Between two flat plates 20 mm apart, this wall closes one front corner of a quadcopter's body and guides a plug-in arm; each craft has one on the left and one on the right, 6,000 a year in all, in dry, dusty air. Measured from the body's centre, with x toward the tail, the plates' edge runs through (-68.6, 55.9), (-68.6, 41.0), (-58.5, 30.9), (-58.5, 24), (-103, 24) and (-107, 21) and on toward the nose, where a 5 mm standoff at x -135.5 ends the room, and two more 5 mm standoffs at (-62.2, 40.3) and (-98.2, 18.8) can locate the wall. The arm is a tube 20 mm wide on the 45 degree line toward the front corner; it is pushed in by hand and must stop with its 19 mm wide end cap 55.2 mm from the centre, so that its bolt holes line up.

Left and right are mirror images, so I make the wall symmetrical about its half height: turned over, it fits the other side, and one mould serves both. The mould parts at that height, with 1 degree of draft each way. Glass-filled nylon suits a long wall 2.5 mm thick.

The wall stands 1.8 mm outside the plates' edge, and draws in flush with it at the nose. Eyes of 5.4 mm slip over the two standoffs. In the armpit, where the wall turns from the body's side to the arm, one web 2.4 mm thick at half height ties the two runs together; a web at either face would spoil the symmetry.

The guide lies 10.3 mm from the tube's axis, 0.3 mm off its side, and its mouth opens by 1 mm as a lead-in. At its inner end a stop stands 55.1 mm from the centre, 0.1 mm behind the cap's place. Cells on both sides of the arm's standoff keep thick corners out of the moulding.

CAD program (CadQuery, mm):

```python
"""Front wall."""

import math
import cadquery as cq

BAY = 20
NOSE_HALF = 21
NECK_X = (-107, -103)
FRONT_HALF = 24
STUB_HALF = 9
HAUNCH_U, HAUNCH_V, ARMPIT_X = 88, 19.5, 58.5
SPINE_POST = (-98.2, 18.8)
ARM_POST_U, ARM_POST_V = 72.5, 15.5
WALL_DRAFT = 1
WALL, RIM, WEB, WALL_NOSE_X, CORNER_R, EDGE_R = 2.5, 1.8, 2.4, -131, 1.2, 0.6
GUIDE_IN, GUIDE_OUT, GUIDE_LEAD, PAD_OUT, PAD_U = 10.3, 12.3, 1, 14, (108, 133)
EYE_D, EYE_HOLE = 8.2, 5.4  # round the standoffs
FRONT_WEB = (77, 38)
STOP_V, STOP_PLAY = 6, 0.1  # the arm's depth stop
ROOT_U = 57
INSERT_WALL = 1.8
ROOT2 = math.sqrt(2)
BOTH = (1, -1)


def uv(u, v):
    """A point by the rear right arm."""
    return (u - v) / ROOT2, (u + v) / ROOT2


def mirrored(points, sx=1, sy=1):
    return [(sx * p[0], sy * p[1], *p[2:]) for p in points]


def rounded(points, radius=0, inset=0, z=0):
    """The outline of a polygon, moved inwards by the inset; a corner (x, y, r) has a radius of its own."""
    corners, anticlockwise = [], sum(a[0] * b[1] - a[1] * b[0] for a, b in zip(points, points[1:] + points[:1])) > 0
    points = points if anticlockwise else points[::-1]
    for before, at, after in zip(points[-1:] + points, points, points[1:] + points[:1]):
        p, r = cq.Vector(*at[:2]), at[2] if len(at) > 2 else radius
        a, b = (cq.Vector(*before[:2]) - p).normalized(), (cq.Vector(*after[:2]) - p).normalized()
        half = a.getAngle(b) / 2
        leg = r / math.tan(half)
        if leg > 1e-6:
            way = (a + b).normalized()
            centre = p + way * (r / math.sin(half))
            scale = 1 - inset / r * (1 if b.cross(a).z > 0 else -1)
            corners.append([centre + (q - centre) * scale for q in (p + a * leg, centre - way * r, p + b * leg)])
        else:
            corners.append([p])
    at = corners[0][-1]
    outline = cq.Workplane("XY", origin=(0, 0, z)).moveTo(at.x, at.y)
    for corner in corners[1:] + corners[:1]:
        if (corner[0] - at).Length > 1e-6:
            outline = outline.lineTo(corner[0].x, corner[0].y)
        if len(corner) == 3:
            outline = outline.threePointArc((corner[1].x, corner[1].y), (corner[2].x, corner[2].y))
        at = corner[-1]
    return outline.close()


def drafted(points, radius, inset):
    """A rounded polygon, half a bay high, that is smaller by the inset at its top."""
    ends = [rounded(points, radius).val(), rounded(points, radius, inset, BAY / 2).val()]
    return cq.Workplane(obj=cq.Solid.makeLoft(ends, True))


def beside(path, distance):
    """The mitred line that runs this far to the left of a path."""
    ways = [(cq.Vector(*b[:2]) - cq.Vector(*a[:2])).normalized() for a, b in zip(path, path[1:])]
    line = []
    for p, a, b in zip(path, ways[:1] + ways, ways + ways[-1:]):
        shift = cq.Vector(-a.y - b.y, a.x + b.x) * (distance / (1 + a.dot(b)))
        line.append((p[0] + shift.x, p[1] + shift.y))
    return line


def inside_corners(part, z, wall_h):
    """The edges along which a floor at this height meets a wall taller than wall_h."""
    floors = part.faces("|Z").filter(lambda f: abs(f.Center().z - z) < 1e-6).edges().vals()
    walls = part.faces().filter(lambda f: f.BoundingBox().zlen > wall_h).edges().vals()
    return [e for e in floors if any(e.isSame(w) for w in walls)]


HAUNCH = [uv(HAUNCH_U, -STUB_HALF), uv(HAUNCH_U - HAUNCH_V + STUB_HALF, -HAUNCH_V), (ARMPIT_X, ARMPIT_X - HAUNCH_V * ROOT2)]
NECK = [(NECK_X[0], NOSE_HALF), (NECK_X[1], FRONT_HALF), (-ARMPIT_X, FRONT_HALF)]


def wall_faces(path):
    """Outside and inside of the wall under a plate's edge; the outside lies to the left of the path. Both follow each bend about one centre."""
    lefts = [(b[0] - a[0]) * (c[1] - b[1]) > (b[1] - a[1]) * (c[0] - b[0]) for a, b, c in zip(path, path[1:], path[2:])]
    outside, inside = beside(path, RIM), beside(path, RIM - WALL)
    return [[line[0], *[(*p, CORNER_R + WALL * (left == round_on_left)) for p, left in zip(line[1:], lefts)], line[-1]]
            for line, round_on_left in ((outside, False), (inside, True))]


def guide_mouth(side, pad_out=PAD_OUT):
    """The end of a guide pad, with its lead-in for the tube."""
    return [uv(PAD_U[1] - 2 * GUIDE_LEAD, side * GUIDE_IN), uv(PAD_U[1], side * (GUIDE_IN + GUIDE_LEAD)), (*uv(PAD_U[1], side * pad_out), 1)]


STOP_U = ROOT_U - INSERT_WALL - STOP_PLAY


def spine_wall(spine, web, post, lug):
    """Runs along the spine and round a haunch, and guides the tube to a stop, at which its bolt holes are in line. Turned over, it fits the other side."""
    outside, inside = wall_faces([*HAUNCH, *spine])
    on_guide = lambda x: (x, x - GUIDE_OUT * ROOT2, CORNER_R)
    armpit, stop_back = inside[3], STOP_U - WALL
    outline = [(*uv(STOP_U, -GUIDE_IN), 1), *guide_mouth(-1), uv(PAD_U[0], -PAD_OUT), (*uv(PAD_U[0] - 1, -GUIDE_OUT), CORNER_R), on_guide(outside[0][0]), *outside[1:],
               *inside[:2:-1], (*uv(stop_back, -GUIDE_OUT), WALL), uv(stop_back, -STOP_V), uv(STOP_U, -STOP_V)]
    ribs_u, haunch_v = [ARM_POST_U + s * EYE_D / 2 for s in BOTH], WALL - RIM - HAUNCH_V
    cells = [[uv(ribs_u[0], -GUIDE_OUT), on_guide(inside[0][0]), uv(ribs_u[0], ribs_u[0] - inside[0][0] * ROOT2)],
             [uv(ribs_u[1], -GUIDE_OUT), uv(ribs_u[1], haunch_v), inside[2], (armpit[0], armpit[1] + WALL), uv(STOP_U - 1, -GUIDE_OUT)]]
    haunch_x = HAUNCH[1][0] + 1
    gusset = [(ARMPIT_X + 1, spine[0][1] + 1), (web[0], spine[0][1] + 1), (haunch_x, web[1] + 4), (haunch_x, HAUNCH[1][1] - 0.4), (ARMPIT_X + 1, HAUNCH[2][1] - 0.4)]

    inset = BAY / 2 * math.tan(math.radians(WALL_DRAFT))
    wall = drafted(outline, EDGE_R, inset)
    for cell in cells:
        wall = wall.cut(drafted(cell, CORNER_R, -inset))
    arm_post = cq.Vector(*uv(ARM_POST_U, -ARM_POST_V))
    wall = wall.cut(cq.Workplane(obj=cq.Solid.makeCone(EYE_HOLE / 2, EYE_HOLE / 2 + inset, BAY / 2, arm_post)))

    wall = wall.union(rounded(gusset).extrude(WEB / 2))
    wall = wall.union(rounded(lug).extrude(WEB / 2).translate((post[0], post[1], 0)))
    wall = wall.newObject(inside_corners(wall, WEB / 2, WEB)).fillet(1)
    wall = wall.cut(cq.Workplane("XY").moveTo(*post).circle(EYE_HOLE / 2).extrude(WEB))
    return wall.union(wall.mirror("XY")).mirror("YZ")


spine = mirrored([(WALL_NOSE_X, NOSE_HALF - RIM), (WALL_NOSE_X + WALL, NOSE_HALF - RIM), *NECK], -1)[::-1]
r, reach = EYE_D / 2, FRONT_HALF - SPINE_POST[1] + 0.5

result = spine_wall(spine, FRONT_WEB, mirrored([SPINE_POST], -1)[0], [(-r, -r, r), (r, -r, r), (r, reach), (-r, reach)])
```
